This is the floor of the sheet-metal base under a bench-top robot. The robot's feet and the runners of its electrical drawer hang from it.

Positions: x from the middle, y from the robot's front, in mm.

- It fits inside a welded wall: inner faces at x ±348 and y 2, front corners of inner radius 16. A rear panel's inner face is at y 718.
- Four rubber feet, 40 across with M10 studs, at x ±322, y 65 and 655. M10 weld nuts to DIN 929 go on top, each with a centring collar 12.5 across that sits in the floor's hole.
- Two drawer runners below, each held by M4 screws at x ±288, y 30, 250, 470 and 690. The heads are below.
- The drawer slides just under this part. Units on it stand up through the floor, within x ±240 and from y 69 to the rear, and leave to the rear with it.
- Load: 90 kg, at worst on two feet.
- Made 100 times a year.

The drawer's units must leave to the rear, so the floor can't be a closed plate. It becomes a U: an opening 500 wide, from y 40 out through the rear edge, leaves 10 mm beside the units and 29 mm in front of them.

It is laser-cut flat from 2 mm S235, with no bends, and welded to the wall along its outer edges. That thickness is enough because of where the feet are. Each foot's middle is only 26 mm from the wall. Its 440 N bend a strip some 90 mm wide with 440 x 26 x 6 / (90 x 2²) = 190 MPa, below the steel's 235 MPa.

The feet's four holes are 12.5 mm, for the collars of the weld nuts. Holes of 11 mm would pass the studs, but are 1.5 mm too small for the collars, and the nuts would not sit down on the sheet. The runners' screws come from below, and a loose nut above would be awkward to hold once the deck is on. So their eight holes are 5.4 mm, for pressed-in M4 nuts.

CAD program (FreeCAD, mm):

```python
"""Bottom frame."""

import FreeCAD as App
import Part
from FreeCAD import Vector

BOTH = (-1, 1)
CLINCH = {3: (4.2, 6.3, 1.5), 4: (5.4, 7.9, 2)}  # hole, diameter and height of a clinch nut
WIDTH, DEPTH, CORNER_R = 700, 720, 18
SHEET = 2
BOTTOM_T = SHEET
FEET = [(s * 322, y) for s in BOTH for y in (65, 655)]
FOOT_HOLE = 12.5  # takes the centring collar of an M10 weld nut, DIN 929
BAY_W = 500
BAY_Y = 40
RUNNER_X = 288
RUNNER_HOLES = (-330, -110, 110, 330)
RUNNER_SCREWS = [(s * RUNNER_X, DEPTH / 2 + y) for s in BOTH for y in RUNNER_HOLES]


def plate(half_width, front, back, radius):
    """A plate on the ground, with its two front corners rounded."""
    box = Part.makeBox(2 * half_width, back - front, BOTTOM_T, Vector(-half_width, front, 0))
    corners = [
        e for e in box.Edges
        if e.BoundBox.ZLength > BOTTOM_T / 2 and abs(e.CenterOfMass.y - front) < 0.01
    ]
    return box.makeFillet(radius, corners)


def drill(shape, points, d, depth):
    return shape.cut([Part.makeCylinder(d / 2, depth, Vector(x, y, 0)) for x, y in points])


w, r = WIDTH / 2 - SHEET, CORNER_R - SHEET
frame = plate(w, SHEET, DEPTH - SHEET, r)
frame = frame.cut(plate(BAY_W / 2, BAY_Y, DEPTH + 20, 8))
frame = drill(frame, FEET, FOOT_HOLE, BOTTOM_T)
frame = drill(frame, RUNNER_SCREWS, CLINCH[4][0], BOTTOM_T)

result = frame.removeSplitter()
Part.show(result)
```
